A small DC motor drives a servo's gear train, and we need the pinion for its shaft.

The shaft is 3 mm thick and ends in a reduced length of 2.7 mm, 2 mm in diameter, with a knurl raised to 2.06 mm. The step between them is the axial datum, z = 0. The wheel to be driven has 69 teeth of module 0.3, 20° pressure angle, shifted in by 0.4 module. Its axis is 12.3 mm away, and its teeth span z 1.0 to 2.5 mm. The pinion turns inside a 6 mm hole with a roof at z 3.0 mm.

Speed reaches 13,700 rpm, stall torque is 41 mN m, and the motor reverses constantly. The wheel is case-hardened, and there is grease. One goes in each of 3,000 servos a year.

With 12.3 mm centres and module 0.3, the tooth counts must add up to 82, so the pinion has 13. They are shifted out by 0.4 module, which avoids undercut and thickens their roots. The tips measure 4.74 mm across and clear the hole by 0.63 mm.

The root circle is 3.39 mm. Over the 2 mm shaft end that leaves 0.7 mm of steel; over the full 3 mm shaft it would be 0.2 mm. The pinion is 2.7 mm long, as long as the knurl, and is pressed down to the step. It covers the wheel's whole face and stays 0.3 mm below the roof.

It is turned, reamed and hobbed from 16MnCr5, then case-hardened like its wheel, because it makes the most turns in the train. The bore is stopped off and stays soft, so that the knurl can bite. A 0.15 mm chamfer leads it on.

CAD program (FreeCAD, mm):

```python
"""Motor pinion."""

import math

import FreeCAD as App
import Part
from FreeCAD import Vector


class Gear:
    def __init__(self, module, teeth, shift):
        self.module = module
        self.teeth = teeth
        self.shift = shift


PRESSURE_ANGLE, BACKLASH = 20, 0.015  # degrees; mm off the thickness of each tooth, here and on the wheel
MOTOR_PINION = Gear(0.3, 13, 0.4)
EDGE = 0.15
MOTOR_PINION_L = 2.7
MOTOR_END_D = 2


def tip_d(gear):
    return gear.module * (gear.teeth + 2 + 2 * gear.shift)


def root_d(gear):
    return gear.module * (gear.teeth - 2.5 + 2 * gear.shift)


def polar(radius, angle):
    return Vector(radius * math.cos(angle), radius * math.sin(angle), 0)


def round_rims(part, z, *diameters):
    return [e for e in part.Edges
            if isinstance(e.Curve, Part.Circle)
            and all(abs(v.Z - z) < 1e-4 for v in e.Vertexes)
            and abs(e.CenterOfMass.z - z) < 1e-4
            and any(abs(2 * e.Curve.Radius - d) < 1e-4 for d in diameters)]


def half_tooth(gear, radius):
    """Half the angle that an involute tooth takes up at that radius."""
    pressure = math.radians(PRESSURE_ANGLE)
    base = gear.module * gear.teeth / 2 * math.cos(pressure)
    here = math.acos(min(base / radius, 1))
    thickness = math.pi / 2 + 2 * gear.shift * math.tan(pressure) - BACKLASH / gear.module
    return thickness / gear.teeth + (math.tan(pressure) - pressure) - (math.tan(here) - here)


def spline(points):
    curve = Part.BSplineCurve()
    curve.interpolate(points)
    return curve.toShape()


def gear_outline(gear):
    """Involute teeth with round roots, the first one on +X."""
    tip, root, pitch = tip_d(gear) / 2, root_d(gear) / 2, 2 * math.pi / gear.teeth
    foot = root + gear.module / 5
    radii = [foot + (tip - foot) * k / 4 for k in range(5)]
    edges = []
    for at in (k * pitch for k in range(gear.teeth)):
        rising = [polar(r, at - half_tooth(gear, r)) for r in radii]
        falling = [polar(r, at + half_tooth(gear, r)) for r in reversed(radii)]
        edges += [
            spline(rising),
            Part.Arc(rising[-1], polar(tip, at), falling[0]).toShape(),
            spline(falling),
            Part.Arc(falling[-1], polar(root, at + pitch / 2), polar(foot, at + pitch - half_tooth(gear, foot))).toShape(),
        ]
    return Part.Face(Part.Wire(edges))


pinion = gear_outline(MOTOR_PINION).extrude(Vector(0, 0, MOTOR_PINION_L))
pinion = pinion.cut(Part.makeCylinder(MOTOR_END_D / 2, MOTOR_PINION_L))
pinion = pinion.makeChamfer(EDGE, round_rims(pinion, 0, MOTOR_END_D))

result = pinion
Part.show(result)
```
